A lithium pouch battery lies right under a circuit board in our beach robot. If it swells or shifts, the board's solder pins could pierce it. Your part prevents that. One set is built a year, with one guard.

Use the deck's top and the board's centre as datum. The battery is 90 x 40 mm and its top is at 19 mm, with a 1 mm strap over it. Leave at least 1.5 mm above the strap for swelling.

The board is 85 x 56 mm, and its pins stand 2 mm below it. It rests on four hexagonal standoffs, 25 mm high and 5.8 mm over their corners, at x −39 and 19, y ±24.5. M2.5 studs come down into them through the board. Your part may raise the board by 1 mm at most. It must insulate, and must not come loose on rough ground.

The guard has to fit between pins and battery, and hold itself there. I make it a shallow tray of printed nylon, which insulates and costs nothing in tooling for one piece.

The tray follows the board's 85 x 56 mm outline, with floor and walls 1.5 mm thick and a height of 4 mm. That leaves 2.5 mm above the floor for the 2 mm pins.

At each standoff, a 10 mm boss, 1.5 mm proud of that outline, has a 6.4 mm pocket from below, 3 mm deep. The standoff's end fits into it, so the tray can't shift sideways. Only a 1 mm seat lies between standoff and board, with a 2.8 mm hole for the stud. The board's own fastening clamps the tray.

With the seat on top of a 25 mm standoff, the underside hangs at 22 mm. The battery has 3 mm to swell, or 2 mm under its strap.

The part in CadQuery (millimetres):

```python
"""Battery guard. An insulating tray; its bosses sit on the standoffs, under the driver board. z = 0 is the tray's underside, 22 mm above the deck's top."""

import cadquery as cq

M25_CLEAR = 2.8
PCB_L = 85
PCB_W = 56
PCB_R = 3
PCB_HOLES = [(x, y) for x in (-39, 19) for y in (-24.5, 24.5)]  # Raspberry Pi pattern, 58 x 49
GUARD_T, GUARD_H, GUARD_SEAT_T, GUARD_BOSS_D, GUARD_POCKET_D = 1.5, 4, 1, 10, 6.4  # it keeps the battery off the driver board's pins

holes = cq.Workplane("XY").pushPoints(PCB_HOLES)

guard = (
    cq.Workplane("XY")
    .box(PCB_L, PCB_W, GUARD_H, centered=(True, True, False))
    .edges("|Z")
    .fillet(PCB_R)
    .faces(">Z")
    .shell(-GUARD_T)
    .union(holes.circle(GUARD_BOSS_D / 2).extrude(GUARD_H))
    .cut(
        cq.Workplane("XY")
        .pushPoints(PCB_HOLES)
        .circle(GUARD_POCKET_D / 2)
        .extrude(GUARD_H - GUARD_SEAT_T)
    )
    .cut(
        cq.Workplane("XY")
        .pushPoints(PCB_HOLES)
        .circle(M25_CLEAR / 2)
        .extrude(GUARD_H)
    )
)

result = guard
```
